This base carries a six-axis robot arm and houses its cable entry. Datum: floor face Z 0, turning axis; millimetres.

- Floor: four M12 from below, 320 circle, at 45 degrees; sealing ring round the underside, bore 368, 6 high, squeezed to 5. Stay within 420 diameter.
- Reducer output from above, face at Z 232: pilot 150, 3 long; eight M10 on 120, from 22.5 degrees; 6 mm dowel at radius 60, 0 degrees; 45 mm cable tube ends there.
- Face seal: 264 outside, 5 deep, at Z 284. Zero mark at 135 degrees.
- Socket plate from below at Z 50: 252 diameter, four M5 on 236.
- Hatch at Y −145, centre Z 160: 162 × 144, four M6 at 144 × 126.
- Two M12 × 1 switches at Y 141, Z 140 and 180; M5 earth at X 86, Y −132, Z 192.
- Cable coil inside: 105 radius clear.
- Peak moment 1,750 N m, turning or tipping. IP65. 40 a year.

The base is a hollow column with a web across it and openings below and at the side. At 40 a year that is a sand casting in A356, poured upright round a core, with a side core for the hatch boss.

Tipping decides the foot. The arm can tip it any way, and the worst is along a diagonal, where one screw works against the opposite one: 1,750 / 0.32 is 5.5 kN, so each M12 gets a 30 mm boss and 24 mm of thread.

The reducer bolts to a hub 15 mm thick, carried by a 13 mm web. Spot faces give its washers a flat seat on the cast underside. The 150 pilot already centres the output, so the dowel only clocks it. It stands in a slot 6.02 wide that points at the axis, with 0.5 mm of room each way.

The column's inside radius is about 134 beside the coil, which clears it. Each joint face has 3 mm of stock and is planed. The hatch boss stands out past the round column, to give a flat rim for its seal.

The model, in CadQuery:

```python
"""Base."""

import cadquery as cq

STOCK = 3  # on the machined faces of castings
WALL = 6
BLEND = 3
SLIP = 0.04
WIDE_SLIP = 0.12
LEAD_IN = 0.5
DOWEL_SLOT, DOWEL_FLOAT = 6 + SLIP / 2, 0.5  # for a dowel of 6 that only clocks: width of its slot, and its room each way along it
PITCH = {5: 0.8, 6: 1, 12: 1.75}
CLEAR = {10: 11}
WASHERS = {10: (10.5, 20, 2)}  # ISO 7089
ZERO_MARK = (3, 1.8)  # diameter, depth

OUTPUT_D, OUTPUT_THREAD, OUTPUT_CIRCLE = 150, 10, 120  # of the reducer
DECK = 15  # wall of the driven link under those screws
TUBE_D = 45
PILOT_DEPTH = 3
FACE_SEAL, FACE_SEAL_SEAT = 264, 5  # outside diameter at axis 1, depth of its seat
FOOT_R, FOOT_RIM, FOOT_EDGE, FOOT_TOP = 189, 5, 37, 77
COLUMN_R, COLUMN_FOOT_R, COLUMN_STEP, BASE_TOP = 136, 144, 241, 284
FLOOR_BOLTS, FLOOR_CIRCLE = 12, 320  # M12 from below
LEDGE_Z = 50
LEDGE_BORE = 216
SOCKET_PLATE_D = 252
SOCKET_CIRCLE = 236
AXIS_1_FACE, BASE_WEB = 232, 13  # the reducer's output, and the web that carries its hub
BOSS_FACE, BOSS = 145, (172, 158)
HATCH_Z = 160
HATCH_SCREWS = (144, 126)
HATCH_WINDOW = (124, 96)
EARTH_STUD = (BOSS[0] / 2, -132, 192)
BUTTON_Y = 141
RELEASE_Z = {"Brake button": 180, "Brake selector": 140}


def cast_section(points):
    """The outline of a casting (radius, z); a third number rounds that corner."""
    outline = cq.Wire.makePolygon([cq.Vector(p[0], 0, p[1]) for p in points], close=True)
    bends = [cq.Vector(p[0], 0, p[1]) for p in points if len(p) == 3]
    corners = [v for v in outline.Vertices() if any((v.Center() - b).Length < 1e-6 for b in bends)]
    return outline.fillet2D(BLEND, corners)


def spun(outline):
    return cq.Workplane("XZ").add(outline).toPending().revolve(360, (0, 0, 0), (0, 1, 0))


def oblong(width, height, radius):
    return cq.Sketch().rect(width, height).vertices().fillet(radius)


def tap(places, d, deep):
    """Blind threads; the drill goes deeper than the tap."""
    return places.cboreHole(d - PITCH[d], d, deep, deep + 3 * PITCH[d])


def base_body():
    body = spun(cast_section([
        (0, -STOCK), (FOOT_R + 0.5, -STOCK), (FOOT_R - 0.5, FOOT_EDGE, BLEND), (FOOT_R - 4, FOOT_EDGE + 8, BLEND),
        (COLUMN_FOOT_R, FOOT_TOP, BLEND), (COLUMN_R + 4, COLUMN_STEP, BLEND), (COLUMN_R + 1, COLUMN_STEP + 4, BLEND),
        (COLUMN_R, BASE_TOP + STOCK), (0, BASE_TOP + STOCK)]))
    draft = 2.5
    root = oblong(BOSS[0] + 2 * draft, BOSS[1] + 2 * draft, 12 + draft)
    end = oblong(*BOSS, 12).moved(cq.Location(cq.Vector(0, 0, BOSS_FACE + STOCK - 100)))
    boss = cq.Workplane("XZ", origin=(0, -100, HATCH_Z)).placeSketch(root, end).loft(ruled=True)
    # the seam between boss and column
    return (
        body.union(boss)
        .edges()
        .filter(lambda e: e.geomType() != "CIRCLE" and e.BoundingBox().ymin > -BOSS_FACE - 1 and e.BoundingBox().ymax < -100)
        .fillet(BLEND)
    )


def base_room():
    inside, under, web = COLUMN_R - WALL - 1, AXIS_1_FACE - DECK, AXIS_1_FACE - BASE_WEB
    hub, way = OUTPUT_D / 2 + 10, TUBE_D / 2 + 2
    foot = [(FOOT_R - 10, FOOT_EDGE - 2), (COLUMN_FOOT_R + 8, FOOT_TOP - 17)]
    column = [(SOCKET_PLATE_D / 2, LEDGE_Z + 12), (COLUMN_FOOT_R - WALL - 2, FOOT_TOP + 4), (inside + 4, web - 10), (inside - 4, web), (hub + 8, web)]
    collar = [(hub + 4, AXIS_1_FACE), (inside - 4, AXIS_1_FACE), (inside, AXIS_1_FACE + 6)]
    foot, column, collar = ([(*corner, BLEND) for corner in run] for run in (foot, column, collar))
    room = spun(cast_section([
        (0, -STOCK - 1), (FOOT_R - 13, -STOCK - 1), *foot,
        (SOCKET_PLATE_D / 2 + 3, LEDGE_Z - STOCK), (LEDGE_BORE / 2, LEDGE_Z - STOCK), (LEDGE_BORE / 2, LEDGE_Z + 10), *column,
        (hub, under), (way, under), (way, AXIS_1_FACE + PILOT_DEPTH), (hub, AXIS_1_FACE + PILOT_DEPTH), *collar,
        (inside - 1, BASE_TOP + STOCK + 1), (0, BASE_TOP + STOCK + 1)]))
    bolt_bosses = (
        cq.Workplane("XY", origin=(0, 0, -STOCK - 2))
        .polarArray(FLOOR_CIRCLE / 2, 45, 360, 4)
        .circle(15)
        .extrude(FOOT_TOP - 15 + STOCK + 2)
    )
    window = cq.Workplane("XZ", origin=(0, -100, HATCH_Z)).placeSketch(oblong(*HATCH_WINDOW, 12)).extrude(BOSS_FACE + 8 - 100)
    return room.cut(bolt_bosses).union(window)


base = base_body().cut(base_room())

# foot: planed, with a rim, and threads for the floor bolts
base = base.cut(cq.Workplane("XY").circle(FOOT_R + 4).extrude(-STOCK - 0.5))
base = base.cut(cq.Workplane("XY").circle(FOOT_R + 4).circle(FOOT_R - 5).extrude(FOOT_RIM))
base = tap(base.copyWorkplane(cq.Workplane("YX")).polarArray(FLOOR_CIRCLE / 2, 45, 360, 4), FLOOR_BOLTS, 24)

# ledge of the socket plate
base = base.cut(cq.Workplane("XY", origin=(0, 0, LEDGE_Z)).circle(SOCKET_PLATE_D / 2 + 1).extrude(-STOCK - 0.5))
base = (
    base.copyWorkplane(cq.Workplane("YX", origin=(0, 0, LEDGE_Z)))
    .polarArray(SOCKET_CIRCLE / 2, 45, 360, 4)
    .hole(5, 12)
)

# the upper end, planed; a face seal sits in it
top = cq.Workplane("XY", origin=(0, 0, BASE_TOP))
base = base.cut(top.circle(COLUMN_R + 4).extrude(STOCK + 0.5))
base = base.cut(cq.Workplane("XY", origin=(0, 0, BASE_TOP)).circle(FACE_SEAL / 2).extrude(-FACE_SEAL_SEAT))

# where the reducer's output meets the base: pilot, screws with seats for their washers, and dowel
pilot_r = (OUTPUT_D + WIDE_SLIP) / 2
pilot = (
    cq.Workplane("XZ", origin=(0, 0, AXIS_1_FACE))
    .polyline([(0, 0), (pilot_r, 0), (pilot_r, PILOT_DEPTH - LEAD_IN), (pilot_r + LEAD_IN, PILOT_DEPTH), (0, PILOT_DEPTH)])
    .close()
    .revolve(360, (0, 0, 0), (0, 1, 0))
)
base = base.cut(pilot)
_, washer_d, washer_thick = WASHERS[OUTPUT_THREAD]
base = (
    base.copyWorkplane(cq.Workplane("YX", origin=(0, 0, AXIS_1_FACE - DECK)))
    .polarArray(OUTPUT_CIRCLE / 2, 22.5, 360, 8)
    .cboreHole(CLEAR[OUTPUT_THREAD], washer_d + 2, washer_thick, DECK)
)
base = base.cut(
    cq.Workplane("XY", origin=(OUTPUT_CIRCLE / 2, 0, AXIS_1_FACE))
    .slot2D(2 * DOWEL_FLOAT + DOWEL_SLOT, DOWEL_SLOT)
    .extrude(-DECK - 0.5)
)

# hatch
hatch_face = cq.Workplane("XZ", origin=(0, -BOSS_FACE, HATCH_Z))
base = base.cut(hatch_face.rect(BOSS[0] + 4, BOSS[1] + 4).extrude(STOCK + 1))
base = tap(base.copyWorkplane(hatch_face).rarray(*HATCH_SCREWS, 2, 2), 6, 12)

# earth stud
earth_face = cq.Workplane("YZ", origin=EARTH_STUD)
base = base.cut(earth_face.circle(11 / 2).extrude(3))
base = tap(base.copyWorkplane(earth_face).pushPoints([(0, 0)]), 5, 9)

# brake button and selector
button_face = cq.Workplane("ZX", origin=(0, BUTTON_Y, 0))
buttons = [(z, 0) for z in RELEASE_Z.values()]
base = base.cut(button_face.pushPoints(buttons).circle(20 / 2).extrude(3))
base = base.copyWorkplane(button_face).pushPoints(buttons).hole(12, 7.5)

# A drilled dot. There is one on each side of the axis, and the two stand in line at the axis's zero.
mark_d, mark_deep = ZERO_MARK
zero_mark = (
    cq.Workplane("XZ", origin=(COLUMN_R, 0, BASE_TOP - 5))
    .polyline([(-mark_deep, 0), (0.3 * mark_d - mark_deep, mark_d / 2), (1, mark_d / 2), (1, 0)])
    .close()
    .revolve(360, (0, 0, 0), (1, 0, 0))
    .rotate((0, 0, 0), (0, 0, 1), 135)
)
base = base.cut(zero_mark)

result = base
```
